Please design the straight member that carries a rover's front wheel from its suspension hub.

It sits between two collars, 25 mm across, whose facing ends are 210 mm apart. From each collar a plug, 24 mm long, reaches inward. The plugs will be turned 0.2 mm under whatever bore you choose, and bonded. Each has an M4 thread 12 mm from its collar, on the outboard side at mid-height.

At the hub end the worst bending is 88 N m in the vertical plane: 200 N of wheel load at 277 mm, plus a 100 N push at the ground, 323 mm below. A side push on the wheel adds 29 N m of twist and 31 N m of sideways bending. Cables are tied along the outside. It lives outdoors in sand and sun. Ten a year; keep it cheap and light.

A round tube suits bending and twist together, and 25 mm outside runs flush with the collars for the cables. At ten a year I saw it from stock 6061-T6; carbon would save little on 210 mm and costs more.

With a 1.5 mm wall the section modulus is 614 mm³, so 88 and 31 N m, 93 together, give 152 MPa against a yield of 240. A 1 mm wall has 435 mm³, would see 214 MPa and would dent sooner on rocks. Twist adds only 29,000 · 12.5/15,350 = 24 MPa of shear.

One 4.5 mm hole, 12 mm from each end, takes the M4 screw that backs up the bond. Both holes lie in one line, so one jig drills them. At mid-height they sit where vertical bending stresses the tube least. The tube is anodised black against weather.

The part in build123d (millimetres):

```python
"""Front tube."""

from collections import namedtuple
from build123d import *

PITCHES = {2.5: 0.45, 3: 0.5, 4: 0.7, 5: 0.8, 6: 1, 12: 1.5, 16: 1.5, 20: 1.5}
CLEAR = {2.5: 2.9, 3: 3.4, 4: 4.5, 5: 5.5, 6: 6.6}
FRONT_TUBE = 210
TUBE_D, TUBE_WALL, TUBE_SCREW_AT = 25, 1.5, 12
Turned = namedtuple("Turned", "outside bore")
Holes = namedtuple("Holes", "places d depth thread sink ream", defaults=(0, 0, False))


def half_section(shape):
    """The face that is revolved about Z; without a bore it reaches the axis."""
    inside = shape.bore or [(0, shape.outside[0][1]), (0, shape.outside[-1][1])]
    return Face(Wire.make_polygon([(d / 2, 0, z) for d, z in (*shape.outside, *inside[::-1])]))


def radial(r, z, angles):
    """Places on a cylinder, each with its z pointing outward."""
    return [Rot(0, 0, a) * Pos(r, 0, z) * Rot(0, 90, 0) for a in angles]


def clear(places, size, depth, sunk=False):
    return Holes(places, CLEAR[size], depth, sink=2.24 * size * sunk)


def drill(*patterns):
    """Cuts the patterns into the part that is being built; each hole runs down its place's z."""
    for p in patterns:
        core = p.d - PITCHES[p.d] if 0 < p.thread < p.depth else p.d
        mouth = [(p.sink, 1), (p.sink, 0), (p.d, (p.d - p.sink) / 2)] if p.sink else [(p.d, 1)]
        thread = [(p.d, -p.thread), (core, -p.thread)] * (core < p.d)
        cutter = Solid.revolve(half_section(Turned([*mouth, *thread, (core, -p.depth)], [(0, 1), (0, -p.depth - 0.3 * core)])), 360, Axis.Z)
        with Locations(*p.places):
            add(cutter, mode=Mode.SUBTRACT)


def make_tube(d, wall, length, *patterns):
    with BuildPart() as part:
        with BuildSketch():
            Circle(d / 2)
            Circle(d / 2 - wall, mode=Mode.SUBTRACT)
        extrude(amount=length)
        drill(*patterns)
    return part.part


def leg_tube_holes(length):
    return clear([p for z in (TUBE_SCREW_AT, length - TUBE_SCREW_AT) for p in radial(TUBE_D / 2, z, [0])], 4, 3)


length = FRONT_TUBE

result = make_tube(TUBE_D, TUBE_WALL, length, leg_tube_holes(length))
```
